This is the top surface of the removable outer right wing panel of a 4.8 m unmanned aircraft.

Datum: the chord plane; x forward from the root leading edge, y right from the centre line.
- Span: y = 1210.4 to 2202. The leading edge runs from x = −48 to −98, the trailing edge from −465 to −383.
- The inner face follows a four-digit aerofoil, 12 % thick with 2.5 % camber at 40 % chord.
- It is bonded to a foam lattice with cells up to 24 mm wide along the chord, and meets the lower skin on the chord plane.
- The aileron's hinge line runs from x = −367 at y = 1273 to x = −308 at y = 2202. Everything behind it must be free.
- At 3.5 g, bending shortens the surface by up to 0.18 %.
- Full sun, which warms the skin by up to 35 K on the ground; rain. Output: 40 a year.

The spars carry the bending; the skin must keep its shape without buckling between the lattice's walls. ASA has a modulus of about 2,200 MPa, so 0.18 % of strain puts 4 MPa in it. A sheet 0.8 mm thick over a 24 mm cell buckles at about 4 x 0.9 x 2,200 x (0.8 / 24)² = 8.8 MPa, twice that. Sun on the ground asks more of it: the carbon spars hold the skin's length, while ASA would grow by about 0.008 % per kelvin, so 35 K squeezes it by 0.28 %, or 6.2 MPa. That is 70 % of the buckling stress. In flight sun and bending add up, but the airstream cools the skin to about 20 K of warming at most: that puts 3.5 MPa in it, and with the 4 MPa of bending 7.5 MPa, or 85 % of the buckling stress. So the skin still stays flat between the walls. ASA also keeps its strength in sunlight.

The skin stops at the chord plane, less 0.075 mm for the bond. It therefore has no undercut and lifts off a one-sided forming tool.

Behind the hinge line the sheet is routed away from y = 1273 to the tip. The 63 mm inboard of the aileron runs on to the trailing edge. The cut's inner corner is rounded to 2.5 mm.

CAD program (build123d, mm):

```python
"""Outer upper skin right. Here y points left from the centre line, so the part lies at y = -1210.4 to -2202."""

import math
from collections import namedtuple
from functools import cache
from build123d import *

Panel = namedtuple("Panel", "nose sweep tail taper thick camber skin")  # edges at y = 0 and their slopes
Flap = namedtuple("Flap", "panel y0 x0 y1 x1 servo_y leaf travel")
Ears = namedtuple("Ears", "x y depth")  # of a plug: where one of the two lies, and how far behind the joint
GLUE = 0.15  # bond line
PARTING = GLUE / 2  # each half ends this far from the plane that it is bonded on
SEAM = 0.4  # gap round covers and at field joints
WING_Z, INCIDENCE = 452, 3
WING = Panel(14, 0.051, -566, 0.083, 0.12, 0.025, 0.8)
ROOT_Y, BREAK_Y, TIP_Y = 310, 1210, 2202
DUCT_X = -245
PIN_X = (-330, -305)
PIN_REACH = 30
PIN_RISE = 16
BOLT_X = (-100, -372)
BOLT_Y = 20.5
BOOM_PLUG = (60, 22)
BOOM_PLUG_Z = 431
BOOM_SOCKET_EARS = Ears(35.5, 0, 14)
EAR_D = 10
BOOM_Y = 772
TAIL = Panel(-1384, 0.139, -1713, 0.032, 0.11, 0, 1.0)
TAIL_ENDS = (97, 761)
AILERON = Flap(WING, 1273, -367, TIP_Y, -308, 1575, 11, 20)
RUDDERVATOR = Flap(TAIL, TAIL_ENDS[0], -1642, TAIL_ENDS[1], -1642, 385, 7.5, 25)
HINGE_SINK = 3.4
KNUCKLE_R = 1.8
SERVO = (40, 20, 37)  # standard servo case, holes 48 x 10, 25-tooth spline
ROD = 80
SERVO_COVER = (-26, 46, -62, 34)  # from the output shaft: along the chord, along the hinge
PANEL_HOLE = 12.5
WING_PLANE = Plane((0, 0, WING_Z), x_dir=Vector(1, 0, 0).rotate(Axis.Y, -INCIDENCE), z_dir=Vector(0, 0, 1).rotate(Axis.Y, -INCIDENCE))


def lines(*points):
    return [Edge.make_line(a, b) for a, b in zip(points, points[1:])]


def spline(points):
    return Edge.make_spline([Vector(p) for p in points], parameters=list(range(len(points))))


def figure(points, r=0):
    """A flat figure through corner points, rounded by r."""
    face = Face(Wire.make_polygon(points))
    return face.fillet_2d(r, face.vertices()) if r else face


def slab(x0, x1, y0, y1, r=0):
    return figure([(x0, y0), (x1, y0), (x1, y1), (x0, y1)], r)


def upright(face, z0, z1):
    return Solid.extrude(Pos(0, 0, z0) * face, (0, 0, z1 - z0))


def edges_at(panel, y):
    return panel.nose - panel.sweep * y, panel.tail + panel.taper * y


def ordinate(panel, u, side):
    """Height over chord of a NACA four-digit section at the fraction u of its chord."""
    half = 5 * panel.thick * (0.2969 * u ** 0.5 - 0.126 * u - 0.3516 * u ** 2 + 0.2843 * u ** 3 - 0.1036 * u ** 4)
    return side * half + panel.camber * (1 - ((u - 0.4) / (0.4 if u < 0.4 else 0.6)) ** 2)


def inside_z(panel, x, y, side):
    """Height of a skin's inner face."""
    front, rear = edges_at(panel, y)
    return ordinate(panel, (front - x) / (front - rear), side) * (front - rear)


def surface(panel, y, side, out=0, end=1, edges=None, rise=0):
    """Points from the leading edge back, out from the skin's inner face."""
    front, rear = edges or edges_at(panel, y)
    spot = lambda u: Vector(front - u * (front - rear), y, rise + ordinate(panel, u, side) * (front - rear))
    points = [spot(0) + Vector(out, 0, 0)]
    for k in range(1, 21):
        u = end * (1 - math.cos(k * math.pi / 22)) / (1 - math.cos(20 * math.pi / 22))
        way = (spot(u + 1e-5) - spot(u - 1e-5)).normalized()
        points.append(spot(u) + Vector(way.Z, 0, -way.X) * (out * side))
    return points


def skin_section(panel, y, side):
    outer, inner = ([Vector(p.X, y, side * max(side * p.Z, PARTING)) for p in surface(panel, y, side, out)] for out in (panel.skin, 0))
    edge = [outer[-1], *(inner[-1] + Vector(PARTING - panel.skin, 0, 0).rotate(Axis.Y, side * angle) for angle in (40, 0))]
    return Wire([spline(outer), Edge.make_three_point_arc(*edge), *lines(edge[-1], inner[-1]), spline(inner), *lines(inner[0], outer[0])])


def skin(panel, y0, y1, side):
    return Solid.make_loft([skin_section(panel, y, side) for y in (y0, y1)], True)


def lock_spot(k):
    """x, y and the height of the wing pin, where the index plunger of the root joint (0) or the outer joint (1) goes in."""
    y = (ROOT_Y, BREAK_Y)[k] - PIN_REACH + 10
    return PIN_X[k], y, round(inside_z(WING, PIN_X[k], y, -1) + PIN_RISE)


@cache
def hinge_plane(flap):
    """y along the hinge, x forward; the hinge lies just under the upper skin."""
    a, b = (Vector(x, y, inside_z(flap.panel, x, y, 1) + flap.panel.skin - HINGE_SINK) for x, y in ((flap.x0, flap.y0), (flap.x1, flap.y1)))
    forward = (b - a).cross(Vector(0, 0, 1)).normalized()
    return Plane(a, x_dir=forward, z_dir=forward.cross(b - a))


def hinge_x(flap, y):
    return flap.x0 + (flap.x1 - flap.x0) * (y - flap.y0) / (flap.y1 - flap.y0)


def flap_bay(flap, ahead):
    """What a skin gives up behind the hinge."""
    y0, y1 = flap.y0 - (20 if flap is RUDDERVATOR else 0), flap.y1 + 20
    rear = edges_at(flap.panel, y0)[1] - 20
    return figure([(hinge_x(flap, y0) + ahead, y0), (hinge_x(flap, y1) + ahead, y1), (rear, y1), (rear, y0)], 2.5)


@cache
def servo_shaft(flap):
    """Where the servo's arm turns, on the hinge's plane: one pushrod's length from the hinge."""
    plane, y = hinge_plane(flap), flap.servo_y - flap.y0
    floor = max(inside_z(flap.panel, p.X, p.Y, -1) - p.Z for p in (plane.from_local_coords((ROD + dx, y + dy, 0)) for dx in (-19, 38) for dy in (-42, 0)))
    z = round(floor + SERVO[1] / 2 + 0.6)
    return Vector(math.sqrt(ROD ** 2 - z ** 2), y, z)


def servo_plane(flap):
    return Plane(hinge_plane(flap).location * Location(servo_shaft(flap)))


def servo_opening(flap, grow=0, sides=0):
    x0, x1, y0, y1 = SERVO_COVER
    corners = [servo_plane(flap).from_local_coords((x, y, 0)) for x, y in ((x0 - grow, y0 - grow - sides), (x1 + grow, y0 - grow - sides), (x1 + grow, y1 + grow + sides), (x0 - grow, y1 + grow + sides))]
    return figure([(p.X, p.Y) for p in corners], 6 + grow / 2)


OUTER_SPAN = (BREAK_Y + SEAM, TIP_Y)


def in_wing(x, z):
    """A point of the side view, in the wing's coordinates."""
    spot = WING_PLANE.to_local_coords(Vector(x, 0, z))
    return spot.X, spot.Z


def inner_lower_openings():
    """For the boom's plug and socket, the sleeves of its bolts and the index plunger."""
    plug = in_wing(DUCT_X, BOOM_PLUG_Z - 7)[0]
    holes = [*((in_wing(x, BOOM_PLUG_Z - 5)[0], BOOM_Y + side * BOLT_Y, 9) for x in BOLT_X for side in (1, -1)), (*lock_spot(1)[:2], PANEL_HOLE)]
    reach = BOOM_SOCKET_EARS.x + EAR_D / 2 + 2
    return [slab(plug - reach, plug + reach, BOOM_Y - BOOM_PLUG[1] / 2 - 2, BOOM_Y + BOOM_PLUG[1] / 2 + 2, 3),
            *(Face(Wire.make_circle(d / 2, Plane((x, y, 0)))) for x, y, d in holes)]


def flap_openings(flap, side):
    return [flap_bay(flap, 0)] if side > 0 else [flap_bay(flap, KNUCKLE_R), servo_opening(flap)]


@cache
def panel_skin(panel, span, side, flap=None):
    openings = flap_openings(flap, side) if flap else inner_lower_openings() if side < 0 else []
    with BuildPart() as sheet:
        add(skin(panel, *span, side))
        for opening in openings:
            add(upright(opening, -60, 60), mode=Mode.SUBTRACT)
    return sheet.part


def make_outer_upper_skin_left():
    return panel_skin(WING, OUTER_SPAN, 1, AILERON)


part = make_outer_upper_skin_left()

with BuildPart() as image:
    add(part.mirror(Plane.XZ))

result = image.part
```
